In each grip of a toy controller a plunger slides through an open-sided channel in the nose. Something must close that side and keep the plunger in.

- Datum: the plunger's axis. The nose's open face is flat, 5 mm from it, 15.6 mm high, with 12 mm of free length.
- Two 2 mm holes in that face lie 5.8 mm above and below the axis, midway along the free length, and are 7 mm deep.
- The channel is 8.4 mm high. The plunger is 7.6 high and 6.8 wide and travels 12 mm.
- The plunger's sides are recessed, except for a 1.1 mm rail along each edge, a 1.2 mm rail in the middle, and bars between the recesses.
- It must slide freely with wet fingers on it.

The same piece serves left and right grips: 120,000 a year.

Closing the channel takes only a small plate, but a plain one would leave a gap of 1.6 mm beside the plunger. So a tongue 1.3 mm high stands on its inner face and ends 0.3 mm from the plunger.

The tongue is 6.8 mm high, which fits the 8.4 mm channel and reaches over both edge rails. It therefore slides along them and cannot drop into the recesses.

The plate is 15.2 × 6.8 mm and 2.2 thick, just inside the nose's outline, with chamfered outer edges for the fingers. Two 2 mm pegs with crush ribs, 3.3 long, hold it without screws. A short groove in the outside thins the middle.

It is symmetric about both centre lines, so one ABS moulding fits either grip. Pegs, tongue and groove share one pull.

The part in build123d (millimetres):

```python
"""Nose keeper. z = 0 is the nose's open face, 5 mm from the plunger's axis; z runs toward the plunger, x along it and y up."""

import math
from build123d import *

DRAFT = 0.8
EASE, CRUSH = 0.05, 0.2  # a peg's shank is under its hole, and its four crush ribs are over it
LAND, TIGHT_SMALL, TIGHT_LARGE = 1, 0.04, 0.05  # only a short land at its root is over the hole all round; a thumb presses a peg home with about 45 N
RIB_PITCH = 0.5
LEAD_IN = 0.35
PEG, SMALL_PEG, PEG_LENGTH = 3, 2, 3.3  # pegs and their holes
KEEPER_PEGS = [(-48, 5.8), (-48, -5.8)]
NOSE_INNER = 5
PLUNGER_HALF = (3.8, 3.4)


def shank(size, root, mouth, end):
    """The profile of a peg in a hole of this size: tight as far as a land past the hole's mouth, and eased from there on."""
    tight = size + (TIGHT_SMALL if size <= PEG else TIGHT_LARGE)
    return [(root, tight), (mouth + LAND, tight), (mouth + LAND + 0.1, size - EASE), (end, size - EASE)]


def polar(radius, angle, centre=(0, 0)):
    return (centre[0] + radius * math.cos(math.radians(angle)), centre[1] + radius * math.sin(math.radians(angle)))


def heading(a, b):
    return math.degrees(math.atan2(b[1] - a[1], b[0] - a[0]))


SLOPE = math.tan(math.radians(DRAFT))
ADD = Mode.ADD
CUT = Mode.SUBTRACT
HERE = Location()
SIDE = Plane.YZ.location


def closed(arcs):
    edges = []
    for arc, after in zip(arcs, arcs[1:] + arcs[:1]):
        if len(arc) == 3:
            edges.append(Edge.make_three_point_arc(*arc))
        edges.append(Edge.make_line(arc[-1], after[0]))
    return Wire(edges)


def anticlockwise(points):
    area = sum(a[0] * b[1] - a[1] * b[0] for a, b in zip(points, points[1:] + points[:1]))
    return points if area >= 0 else points[::-1]


def poly(corners):
    """A polygon through corners (x, y) or (x, y, radius)."""
    corners = anticlockwise(list(corners))
    points = [Vector(c[0], c[1]) for c in corners]
    ways = [(b - a).normalized() for a, b in zip(points, points[1:] + points[:1])]

    def wire(inset):
        moved = []
        for k, point in enumerate(points):
            a, b = (Vector(-way.Y, way.X) for way in (ways[k - 1], ways[k]))
            moved.append(point + (a + b) * (inset / (1 + a.dot(b))))
        arcs = []
        for k, (corner, point) in enumerate(zip(corners, moved)):
            if len(corner) < 3 or not corner[2]:
                arcs.append([point])
                continue
            a, b = ways[k - 1], ways[k]
            turn = math.atan2(a.cross(b).Z, a.dot(b))
            radius = max(corner[2] - inset * math.copysign(1, turn), 0.15)
            room = 0.49 * min((point - moved[k - 1]).length, (moved[(k + 1) % len(moved)] - point).length)
            run = min(radius * math.tan(abs(turn) / 2), room)
            arcs.append([point - a * run, point + (b - a).normalized() * (run * math.tan(abs(turn) / 4)), point + b * run])
        return closed(arcs)
    return wire


def paired(half):
    """Corners of the +x half, and their mirror image."""
    return [*half, *((-c[0], *c[1:]) for c in reversed(half))]


def rect(x0, y0, x1, y1, radius=0.0):
    return poly([(x0, y0, radius), (x1, y0, radius), (x1, y1, radius), (x0, y1, radius)])


def belt(*circles):
    """The outline that a belt takes round circles (x, y, radius); it runs behind those of negative radius."""
    circles = anticlockwise(list(circles))
    normals = [heading(a, b) - math.degrees(math.acos((a[2] - b[2]) / math.dist(a[:2], b[:2]))) for a, b in zip(circles, circles[1:] + circles[:1])]

    def wire(inset):
        arcs = []
        for k, (x, y, radius) in enumerate(circles):
            sweep = (normals[k] - normals[k - 1]) % 360 - (360 if radius < 0 else 0)
            arcs.append([Vector(*polar(radius - inset, normals[k - 1] + sweep * part, (x, y))) for part in (0, 0.5, 1)])
        return closed(arcs)
    return wire


def lofted(levels, on=HERE, smooth=False):
    """A solid through levels (z, outline, inset)."""
    return Solid.make_loft([outline(inset).moved(on * Pos(0, 0, z)) for z, outline, inset in levels], ruled=not smooth)


def listed(things):
    return things if isinstance(things, list) else [things]


def pad(outlines, z0, z1, edge=0.0, on=HERE, mode=ADD, root=None):
    """A drafted extrusion, widest at the parting if it crosses it and else at z0; edge chamfers its free ends."""
    root = (0 if z0 * z1 < 0 else z0) if root is None else root
    steps = [(root, 0)]
    for z in {z0, z1} - {root}:
        run = abs(z - root)
        steps += [(z - math.copysign(edge, z - root), SLOPE * (run - edge)), (z, SLOPE * run + edge)] if 0 < edge < run else [(z, SLOPE * run)]
    add([lofted([(z, outline, inset) for z, inset in sorted(steps)], on) for outline in listed(outlines)], mode=mode)


def pocket(outlines, mouth, floor, on=HERE, edge=0.0):
    pad(outlines, mouth, floor, edge, on, CUT, root=mouth)


def revolved(profile):
    """A solid about the x axis through (x, diameter)."""
    points = [(profile[0][0], 0), *((x, d / 2) for x, d in profile if d), (profile[-1][0], 0)]
    return Solid.revolve(Face(Wire.make_polygon([Vector(*p) for p in points])), 360, Axis.X)


def ribs(size, start, end, slot=False):
    """Four crush ribs along x for a hole of this size, ramped at the end that enters first. For a slot along z, two face each flank."""
    tip, half = (size + CRUSH) / 2, RIB_PITCH / 2
    flank = [(tip - 2 * CRUSH, -half - 2 * CRUSH), (tip, -half), (tip - half, 0), (tip, half), (tip - 2 * CRUSH, half + 2 * CRUSH)]
    section = poly(paired(flank) if slot else [polar(tip, 90 * k) for k in range(4)])
    return lofted([(start, section, 0), (end - math.copysign(0.6, end - start), section, 0), (end, section, CRUSH)], SIDE)


def peg(size, length, start=0.0, slot=False):
    return revolved([*shank(size, start, 0, length - LEAD_IN), (length, size - 2 * LEAD_IN)]) + ribs(size, start, length - LEAD_IN - 0.05, slot)


def pattern(places, datum):
    """Each place, and whether it has a slot. Only the datum's hole is round: the others are slots that point at it, so that the two mouldings may shrink unlike."""
    return [(Pos(*place), False) if datum in (None, place) else (Pos(*place) * Rot(0, 0, heading(datum, place)), True) for place in listed(places)]


def pegs(places, seat, way, size=PEG, length=PEG_LENGTH, on=HERE, datum=None):
    add([peg(size, length, slot=slot).moved(on * place * Pos(0, 0, seat) * Rot(0, -90 * way, 0)) for place, slot in pattern(places, datum)])


with BuildPart() as part:
    pad(rect(-3.4, -7.6, 3.4, 7.6, 1.2), 0, -2.2, edge=0.6)
    pad(rect(-2.6, -3.4, 2.6, 3.4, 0.6), 0, NOSE_INNER - PLUNGER_HALF[1] - 0.3)
    pocket(belt((0, -1.6, 1), (0, 1.6, 1)), -2.2, -0.6)
    pegs([(0, y) for _, y in KEEPER_PEGS], 0, 1, SMALL_PEG)

result = part.part
```
